- Body of a small optical encoder that rides on a motor's shaft end.
- Datum: axis and front face; angles from the right, seen from the rear.
- Two bearings, 12 x 21 x 5, with a 3 mm spacer between their outer rings; the rear one ends at 14.8. They are bonded in.
- A leaf spring stops the body turning. Its fixed pads need M3 threads at the front, on a 47 circle at 90 and 270 degrees. Its moving part lies within 18 of the horizontal centre line and flexes a few tenths.
- Code disk: front face at 19.4. A detector board, 1 thick, must lie 2.2 from it, held by M2 at radius 20.5, 245 degrees, and radius 16.5, 328 degrees. Pins stick out 1.3 under it at radius 22.7, 303 degrees.
- Dust ring: bore 53.2, overlapping the rear by 1; M2.5 on a 47 circle at 15, 165 and 215 degrees.
- Outside limit: 59.
- 3,000 rpm, 100 C. 5,000 a year.

Disk, detector and bearings must share one axis, so the body is turned from 6061-T6 bar and milled for its details.

One bore of 21.02 takes both bearings and the spacer, with 0.01 a side for the bond. It ends at a shoulder 14.8 deep, where an 18.5 hole leaves a 1.4 lip behind the outer ring. A taper at the mouth leads the bearings in.

The rear face follows from the disk: 19.4 - 2.2 - 1 = 16.2. It carries the five threads for board and dust ring, and a pocket 2 deep for the pins. Its rim is cut down to 53.0 for 1.6, so the dust ring drops over it to close the light path. The pocket, 8 across, is therefore centred at radius 21.7 and not on the pins: at their 22.7 it would reach 26.7 and break through the rim at 26.5, with a gap 2.7 wide under the ring's edge. At 21.7 it reaches 25.7, which leaves a wall of 0.8 and still clears the pins by 0.7.

At the front a channel 40 wide and 1.5 deep frees the spring's moving part. The two lands beside it hold the pads. The outside is 56.

The model, in CadQuery:

```python
"""Encoder housing."""

import math
import cadquery as cq

LEAD_IN = 0.5
PITCH = {2: 0.4, 2.5: 0.45, 3: 0.5, 4: 0.7, 5: 0.8, 6: 1, 8: 1.25}
ENCODER_BEARING, BOND = (12, 21, 5), 0.02  # 6801
SPACER_L = 3
SPRING_PCD = 47
HOUSING_D, HOUSING_RELIEF, HOUSING_RELIEF_W, HOUSING_HOLE, HOUSING_THREAD_L = 56, 1.5, 40, 18.5, 6
ENCODER_BEARINGS_Z = [HOUSING_RELIEF + 0.3 + k * (ENCODER_BEARING[2] + SPACER_L) for k in range(2)]
HUB_SHOULDER_Z = ENCODER_BEARINGS_Z[1] + ENCODER_BEARING[2]
HOUSING_T = HUB_SHOULDER_Z + 1.4
HOLDER_BORE = 53.2
HOLDER_SKIRT = 1
HOLDER_PCD = 47
HOLDER_ANGLES, REBATE_D, REBATE_DEEP = (15, 165, 215), HOLDER_BORE - 0.2, HOLDER_SKIRT + 0.6
DETECTOR_SCREWS = ((20.5, 245), (16.5, 328))  # radius, angle
LINK_R = 22.7
LINK_ROOM_R = LINK_R - 1  # further in than the pins, so that the rim stays whole
LINK_ANGLE = 303
LINK_ROOM = (8, 2)


def polar(radius, angle):
    return radius * math.cos(math.radians(angle)), radius * math.sin(math.radians(angle))


def lean(height, angle):
    return height * math.tan(math.radians(angle))


def half_section(points):
    """Radius and height, to be revolved about z."""
    return cq.Workplane("XZ").polyline(points).close()


def blind_depth(thread, length):
    """To the tip of the tap drill."""
    return length + 2.5 * PITCH[thread] + lean((thread - PITCH[thread]) / 2, 20)


def tapped_hole(thread, length):
    """A blind thread from z = 0 downward, with the tap drill's run-on."""
    core, depth = (thread - PITCH[thread]) / 2, blind_depth(thread, length)
    hole = half_section([
        (0, 0),
        (thread / 2, 0),
        (thread / 2, -length),
        (core, -length),
        (core, lean(core, 20) - depth),
        (0, -depth),
    ]).revolve(360, (0, 0), (0, 1))
    return hole.val()


r, bore, seat, rebate, mouth = HOUSING_D / 2, (ENCODER_BEARING[1] + BOND) / 2, HUB_SHOULDER_Z, REBATE_D / 2, ENCODER_BEARINGS_Z[0]
spring_hole = tapped_hole(3, HOUSING_THREAD_L + 0.5)
holder_hole = tapped_hole(2.5, HOUSING_THREAD_L)
detector_hole = tapped_hole(2, HOUSING_THREAD_L - 1)

housing = half_section([
    (bore + mouth, 0),
    (r - LEAD_IN, 0),
    (r, LEAD_IN),
    (r, HOUSING_T - REBATE_DEEP),
    (rebate, HOUSING_T - REBATE_DEEP),
    (rebate, HOUSING_T - 0.3),
    (rebate - 0.3, HOUSING_T),
    (HOUSING_HOLE / 2, HOUSING_T),
    (HOUSING_HOLE / 2, seat),
    (bore, seat),
    (bore, mouth),
]).revolve(360, (0, 0), (0, 1))

# the spring lies on the two lands beside it
housing = housing.cut(
    cq.Workplane("XY").box(2 * HOUSING_D, HOUSING_RELIEF_W, HOUSING_RELIEF, centered=(True, True, False))
)

# from below: x of this plane runs along the housing's y
housing = (
    housing.copyWorkplane(cq.Workplane("YX"))
    .pushPoints([(SPRING_PCD / 2, 0), (-SPRING_PCD / 2, 0)])
    .eachpoint(lambda loc: spring_hole.moved(loc), useLocalCoordinates=True, combine="cut")
)

# from above
housing = (
    housing.copyWorkplane(cq.Workplane("XY", origin=(0, 0, HOUSING_T)))
    .pushPoints([polar(HOLDER_PCD / 2, angle) for angle in HOLDER_ANGLES])
    .eachpoint(lambda loc: holder_hole.moved(loc), useLocalCoordinates=True, combine="cut")
    .pushPoints([polar(*place) for place in DETECTOR_SCREWS])
    .eachpoint(lambda loc: detector_hole.moved(loc), useLocalCoordinates=True, combine="cut")
    .pushPoints([polar(LINK_ROOM_R, LINK_ANGLE)])
    .circle(LINK_ROOM[0] / 2)
    .cutBlind(-LINK_ROOM[1])  # room for the board link's tails
)

result = housing
```
